Where a conveyor's curved rails end and its straight ones begin, this piece holds both pairs in line and ties them to the frame. Take x from the belt's centreline, y from the joint toward the straight side, and z from a line 77 mm off the belt's deck. All rails are 4.76 mm thick, and the straight pair's inner faces stand at x = ±53.8. The curved pair continues them, on a 650 mm centreline, with 9 mm screw holes at y = -10, 1.7 mm off the line: toward the deck at two of the joints, away from it at the other two. A frame plate faces the joint at y = 29. Clip-on tracks end 22 mm from the line on the deck side, and the rails' other edge lies 15 mm beyond it, both at y = 0: at one joint of each kind rails and tracks slope the way that the holes lie, 1.7 mm in 10, and at the other two they are level. Each joint carries 300 N of belt and cartons. At the one before the drive the curved rails also push along y with the chain's pull, up to 2.5 kN; 1600 pieces a year.

The piece has to touch two parallel rails and a plate square to them, which a U does with three flat faces. It is laser-cut from 4.76 mm steel, bent, tapped M8 and welded to the straight rails and the frame plate.

Its legs' outer faces are 107.6 mm apart, so they set the rails' gauge. They reach 19 mm past the joint, far enough to back the curved rails' screws at 10 mm. Those rails stay removable. Their ends butt against the straight ones, and the 9 mm holes let them be pushed tight before the screws are drawn up. So the chain's pull goes from rail to rail and not through the screws: even 30 mm of edge takes it at 2500 / (30 x 4.76) = 18 N/mm².

At 28 mm high it leaves 8 mm to the tracks and stays within the rails' edge where these are level. On the slope the gap to the tracks falls to about 3 mm, and at one joint the legs' ends stand up to 2 mm past the rails' edge, on the side away from the belt, where nothing runs. It is symmetrical across the belt, so turning it over moves the threads' 1.7 mm offset to the other side, and one piece serves all four joints. A second pair of threads lies 10 mm on the straight side.

The part in FreeCAD (millimetres):

```python
"""Rail chair."""

import math
import FreeCAD as App
import Part
from FreeCAD import Vector

PLATE = 4.76
BELT_R = 650
RISE = 711
SLOPE = math.atan(RISE / (2 * math.pi * BELT_R))
SEAM_SCREW_Y = 10
RAIL_X = 53.8
CHAIR_H, CHAIR_LEG = 28, 19
ARM_Y = 29
SIDES = (-1, 1)


def block(x, bottom, top, height, radius):
    """A block centred in x and z, with its two upper edges along z rounded."""
    box = Part.makeBox(2 * x, top - bottom, height, Vector(-x, bottom, -height / 2))
    edges = [e for e in box.Edges
             if abs(e.CenterOfMass.y - top) < 1e-6 and abs(e.CenterOfMass.z) < 1e-6]
    return box.makeFillet(radius, edges)


# the bends have the plate's thickness as inside radius
outside = block(RAIL_X, -CHAIR_LEG, ARM_Y, CHAIR_H, 2 * PLATE)
inside = block(RAIL_X - PLATE, -CHAIR_LEG - 1, ARM_Y - PLATE, CHAIR_H + 2, PLATE)
chair = outside.cut(inside)

# M8 threads, drawn as plain 8 mm holes, through both legs
for s in SIDES:
    y = s * SEAM_SCREW_Y
    start = Vector(-RAIL_X - 1, y, -y * math.tan(SLOPE))
    chair = chair.cut(Part.makeCylinder(8 / 2, 2 * RAIL_X + 2, start, Vector(1, 0, 0)))

result = chair
Part.show(result)
```
